Inside an instrument's base, a lift column and a cold well must stand in line on four posts with M5 threads at x 14/232, y 42/246 from the base's front left corner. A 1.5 mm sheet deck lies on top, and the ring and the column stand on it. At (184, 144) a ring with a 55.9 mm pilot enters from above, 1.9 deep below the deck, on three M3 screws on a 72 circle from 15°, and a neck with a 33.9 pilot hangs below on four M4 screws on a 44 circle at 45°, driven from above, with 3 kg of cooling unit; at (62, 144) the column's motor, 54.5 across corners, hangs through, with M6 screws at x 58/104, y 90/198, 5 mm dowels at x 26/104, y 144 and 14 mm cable bushes at x 82, y 94/194. M4 screws arrive at x 50, y 26/54 and (104, 30), M3 at (220, 56), and a 22 mm grommet at (81, 60); 250 N can press down at the well's axis; 120 yearly.

Alignment between column and well is the plate's whole purpose, so it is milled from 6061 plate with the dowel holes and well seats cut in one set-up.

The well gets a 56 mm seat, 2 mm deep, for the ring and a 34 mm bore for the neck below it. The neck's screws are countersunk into the floor of that seat, so the ring covers them. At 8 mm thickness, 3.8 mm of metal remains under their heads.

The column's dowels press into 4.98 mm holes. Its M6 screws get 8 mm of thread. A push of 250 N at the well's axis, 80 mm beyond the nearer row of screws, makes 20 N m about that row; shared by the two screws of the other row, 46 mm away, that is about 220 N each, which the threads carry easily.

The post screws are countersunk as well, so the top stays flat. The motor passes through a 58 mm hole.

The model, in build123d:

```python
"""Datum plate."""

import math
from build123d import *

UP = (0, 0, 1)
HANGING = (Align.CENTER, Align.CENTER, Align.MAX)


def spots(points, out):
    """Places for holes and fasteners: at each point, with z pointing out of the face."""
    return [Plane(point, z_dir=out).location for point in points]


def level(points, z, out=UP):
    return spots([(x, y, z) for x, y in points], out)


def grid(xs, ys):
    return [(x, y) for x in xs for y in ys]


def circle(d, count, start=0, centre=(0, 0)):
    turns = [math.radians(start + 360 * k / count) for k in range(count)]
    return [(centre[0] + d / 2 * math.cos(a), centre[1] + d / 2 * math.sin(a)) for a in turns]


def row(first, pitch, count):
    return [first + pitch * k for k in range(count)]


def shifted(points, by):
    return [(x + by[0], y + by[1]) for x, y in points]


CLEAR = {2: 2.4, 3: 3.4, 4: 4.5, 5: 5.5, 6: 6.6}
SUNK_HEAD = 2.24  # ISO 10642: head over thread
LEAD_IN = 0.5
TIGHT = 0.02
WIDTH = 246
DATUM_EARTH = (104, 30)
DATUM_T, DATUM_X, DATUM_Y = 8, (7, WIDTH - 7), (16, 256)
POSTS = grid((14, WIDTH - 14), (42, 246))
DECK_TOP_SCREW = [(220, 56)]
GROMMET_D = 22
GROMMETS_AT = [(81, 60), *grid(row(152, 30, 3), (297,))]
WELL_AT = (184, 144)
RING_HOLES = circle(72, 3, 15)
RING_PILOT_D = 56
RING_SEAT = 2
SLEEVE_HOLES = circle(44, 4, 45)
SLEEVE_PILOT_D = 34
COLUMN_AT = (62, 144)
SOLE_HOLES = grid((-4, 42), (-54, 54))
SOLE_DOWELS = [(-36, 0), (42, 0)]
SOLE_DOWEL_D, CABLE_HOLES, CABLE_HOLE_D = 5, [(20, -50), (20, 50)], 14
MOTOR_WELL_D = 58  # the lift motor hangs through deck and datum plate
UPRIGHT_HOLES = grid((50,), (26, 54))


def drilled(places, d, depth):
    with Locations(*places):
        Cylinder(d / 2, depth, align=HANGING, mode=Mode.SUBTRACT)


def sunk(places, d, wide):
    with Locations(*places):
        Cone(d / 2, wide / 2, (wide - d) / 2, align=HANGING, mode=Mode.SUBTRACT)


def seat(places, d, depth):
    """A bored or reamed hole with its lead-in."""
    drilled(places, d, depth)
    sunk(places, d, d + 2 * LEAD_IN)


def countersunk(places, d, depth):
    drilled(places, CLEAR[d], depth)
    sunk(places, CLEAR[d], SUNK_HEAD * d)


def holes(points, d):
    with Locations(*points):
        Circle(d / 2, mode=Mode.SUBTRACT)


def outline(xs, ys, r):
    with Locations((sum(xs) / 2, sum(ys) / 2)):
        RectangleRounded(xs[1] - xs[0], ys[1] - ys[0], r)


with BuildPart() as plate:
    with BuildSketch():
        outline(DATUM_X, DATUM_Y, 6)
        holes(shifted(RING_HOLES, WELL_AT) + DECK_TOP_SCREW, 3)
        holes(UPRIGHT_HOLES + [DATUM_EARTH], 4)
        holes(shifted(SOLE_HOLES, COLUMN_AT), 6)
        holes(GROMMETS_AT[:1], GROMMET_D + 2)
        holes([COLUMN_AT], MOTOR_WELL_D)
    extrude(amount=-DATUM_T)
    seat(level([WELL_AT], 0), RING_PILOT_D, RING_SEAT)
    drilled(level([WELL_AT], 0), SLEEVE_PILOT_D, DATUM_T)
    seat(level(shifted(SOLE_DOWELS, COLUMN_AT), 0), SOLE_DOWEL_D - TIGHT, DATUM_T)
    seat(level(shifted(CABLE_HOLES, COLUMN_AT), 0), CABLE_HOLE_D, DATUM_T)
    countersunk(level(POSTS, 0), 5, DATUM_T)
    countersunk(level(shifted(SLEEVE_HOLES, WELL_AT), -RING_SEAT), 4, DATUM_T)

result = plate.part
```
